An infrared lamp looks out of the forehead of a toy, and its opening needs a neat surround that lets the beam out forward and keeps it from leaking into the shell.

Take the seat on the shell as zero, on the lamp's axis. The seat is 6.4 mm across. Behind it a 5.26 mm hole, centred 0.1 mm lower than the seat, runs level through the shell, while the lamp's axis points 16 degrees upward. The bottom of the hole is cut flat 2.55 mm below the seat's centre, and the shell wall ends there about 0.5 mm behind the seat. The lamp is 3 mm across with a domed tip, which ends 1.1 mm behind the seat. It stands in a 5.2 mm tube that begins 1.7 mm behind the seat. Just below the front of the tube, a shelf on the chassis shades the nose, through which an infrared receiver looks.

The lamp is fixed to the chassis. The shell, with this part already in it, is lowered straight down over it. Nothing loads the part but a child's fingers. It is used indoors, and 200,000 a year are needed.

The shape is a plain ring with a funnel, so it moulds in ABS with no slides. The ABS is coloured with carbon black, which stops the infrared; many black dyes let it through.

A 6.2 mm flange sits in the 6.4 mm seat and stands out 1 mm, with its rim rounded to 0.35 mm for fingers. Behind it a 5 mm spigot centres the ring in the hole and gives the glue a wall. The spigot is only 1.2 mm long, for two reasons: it enters a level hole at a slant, and it must pass the lamp's tip as the shell comes down. Its end is chamfered by 0.2 mm to help it in.

The funnel opens from a 2.2 mm throat to a 4.8 mm mouth, so the beam spreads without striking the rim. At the back the throat flares to 3 mm. This leaves about 0.5 mm round the domed tip, while the spigot still reaches 0.1 mm past it. Between the spigot and the lamp's tube a 0.5 mm gap stays open, so the ring alone does not keep all the light out of the shell. The shelf below the gap keeps what leaks there off the nose.

The model, in FreeCAD:

```python
"""Sensor ring."""

import FreeCAD as App
import Part
from FreeCAD import Vector

PORT_D, PORT_LIP, PORT_MOUTH_D, PORT_THROAT_D = 6.2, 1, 4.8, 2.2
PORT_TUBE_D, PORT_TUBE = 5, 1.2  # spigot of the sensor ring, short enough to drop past the emitter
LED_D = 3

points = [(PORT_THROAT_D / 2, -0.9), (LED_D / 2, -PORT_TUBE), (PORT_TUBE_D / 2 - 0.2, -PORT_TUBE), (PORT_TUBE_D / 2, 0.2 - PORT_TUBE), (PORT_TUBE_D / 2, 0),
          (PORT_D / 2, 0), (PORT_D / 2, PORT_LIP), (PORT_MOUTH_D / 2, PORT_LIP), (PORT_THROAT_D / 2, -0.5)]
profile = Part.Face(Part.makePolygon([Vector(x, 0, z) for x, z in points + points[:1]]))
part = profile.revolve(Vector(0, 0, 0), Vector(0, 0, 1), 360)

# both rims of the top face
rims = [e for e in part.Edges if abs(e.CenterOfMass.z - PORT_LIP) < 1e-4]
result = part.makeFillet(0.35, rims)
Part.show(result)
```
